Please design the lid over the motor bay of a tracked inspection robot. It keeps out rain and gentle hosing, carries 100 N of kit anywhere on top, and comes off with hand tools to reach the brake levers.

Datum: the top centre of the outer crossbar, with y running inward. A second crossbar lies at y = 242. Both are 20 mm wide and have M4 threads at x = ±30 and ±90. Side rails, flush with the bars, begin at x = ±119.5. A foam gasket runs round this opening and is held at 2 mm by metal spacers at the screws.

The tub's end wall, 320 mm wide, meets the frame 30 mm below the datum, at y = -9, and this joint must be shielded from spray. The rails' end plugs reach y = -17. Twenty a year.

One sheet can be both lid and splash guard, so I cut it by laser from 2 mm aluminium and bend it once. White powder coat finishes it.

The sheet is 320 mm wide, like the end wall, and reaches 40.5 mm over each rail; the gasket takes the first 9.5 mm of that. It ends flush with the inner crossbar's far edge. Eight 4.5 mm holes match the threads.

At the outer end a lip hangs down 35 mm from the top face. Its inner face is at y = -18, 1 mm clear of the rails' plugs, and its edge ends 1 mm below the joint that it shields. The lip spans the joint's full 320 mm. A sheet only as wide as the gasket, 258 mm, would leave 31 mm at each side open to spray.

For the load I count only on the two crossbars, 222 mm apart inside. 100 N in the middle gives 100 × 222 / 4 / 213 = 26 MPa and a sag of about 1.5 mm; the rails reduce that. Thicker sheet would add mass for no need.

The model, in CadQuery:

```python
"""Near cover. The origin lies on its top face, over the middle of the outer crossbar, 4 mm above the brief's datum."""

import cadquery as cq

CLEAR = {2.5: 2.9, 3: 3.4, 4: 4.5, 5: 5.5, 6: 6.6, 8: 9}  # clearance holes
BAR_W, BAR_YS = 20, (-346, -104, 116, 326)  # crossbars under the covers
COVER_W, COVER_T, COVER_LIP, COVER_OVER, COVER_XS = 320, 2, 35, 20, (-90, -30, 30, 90)  # as wide as the end wall, whose whole joint the lip shields
NEAR_SPAN = BAR_YS[1] - BAR_YS[0]

span = NEAR_SPAN

lid = (
    cq.Workplane("YZ")
    # The section of a sheet that is bent, with an inner radius of COVER_T
    .moveTo(-COVER_OVER, -COVER_LIP)
    .lineTo(-COVER_OVER, -2 * COVER_T)
    .tangentArcPoint((2 * COVER_T, 2 * COVER_T))
    .lineTo(span + BAR_W / 2, 0)
    .lineTo(span + BAR_W / 2, -COVER_T)
    .lineTo(-COVER_OVER + 2 * COVER_T, -COVER_T)
    .tangentArcPoint((-COVER_T, -COVER_T))
    .lineTo(-COVER_OVER + COVER_T, -COVER_LIP)
    .close()
    .extrude(COVER_W / 2, both=True)
    .edges("(|Z and >Y) or (|Y and <Z)")
    .fillet(COVER_T)
    .faces(">Z")
    .workplane(origin=(0, 0, 0))
    .pushPoints([(x, y) for x in COVER_XS for y in (0, span)])
    .hole(CLEAR[4])
)

result = lid
```
